On a cooker's front wall a power slider runs along an aluminium bar. Both ends of the bar need closing, and the closure must stop the slider.

The bar's section is 22 mm high. It stands 13 mm out from the wall at its crown and 8.5 mm at its edges. At the wall it narrows to a neck 15 mm high and 4 mm deep, and the slider hooks into the grooves above and below that neck with 0.25 mm of play. Each end of the bar has an M3 thread, 7.5 mm deep, 7 mm out from the wall and at mid-height.

Hands knock the slider against the ends, and wet cloths pass over them all day. The part is in plain view. Two per machine make 1,000 a year.

A flat plate does both jobs if it covers the grooves. The cap follows the bar's curved front but has a straight back without the neck, so the slider's hooks run into it at full height.

Its outline is 0.3 mm larger than the bar all round at edges and crown. That hides small errors of alignment.

I laser-cut it from 4.76 mm 6061-T6 plate, then tumble and polish it. The thickness takes an M3 countersunk head flush: the 6.8 mm countersink is 1.7 mm deep and leaves 3 mm of metal under it. An M3 × 10 screw then reaches 5.2 mm into the bar's thread.

One screw is enough, since the flat back lies along the wall and keeps the cap from turning. The section is symmetrical about mid-height, so the same piece fits either end.

The model, in build123d:

```python
"""Scale cap."""

from build123d import *

PLATE = 4.76
CLEAR = {3: 3.4, 4: 4.5, 5: 5.5, 6: 6.6, 10: 11}
SCALE_H = 22
SCALE_OUT = 13
SCALE_FLANK = 8.5
SCALE_NECK = (15, 4)
SCALE_END_SCREW = 7
CAP_SINK = 6.8


def scale_section(more=0.0, neck=True):
    """Across the scale bar: x up the wall, y out from it."""
    half, (narrow, step) = SCALE_H / 2 + more, SCALE_NECK
    back = [(half, step - more), (narrow / 2 + more, step - more), (narrow / 2 + more, 0)] if neck else [(half, 0)]
    with BuildSketch() as section:
        with BuildLine():
            Polyline((half, SCALE_FLANK + more), *back, *[(-x, y) for x, y in back[::-1]], (-half, SCALE_FLANK + more))
            ThreePointArc((half, SCALE_FLANK + more), (0, SCALE_OUT + more), (-half, SCALE_FLANK + more))
        make_face()
        if neck:
            fillet(section.vertices().filter_by(lambda v: abs(v.X) > half - 0.1), 1.6 if more else 1.4)
    return section.sketch


drill = True

with BuildPart() as cap:
    extrude(scale_section(0.3, neck=False), amount=PLATE, dir=(0, 0, 1))
    if drill:
        with Locations((0, SCALE_END_SCREW, PLATE)):
            CounterSinkHole(CLEAR[3] / 2, CAP_SINK / 2, counter_sink_angle=90)

result = cap.part
```
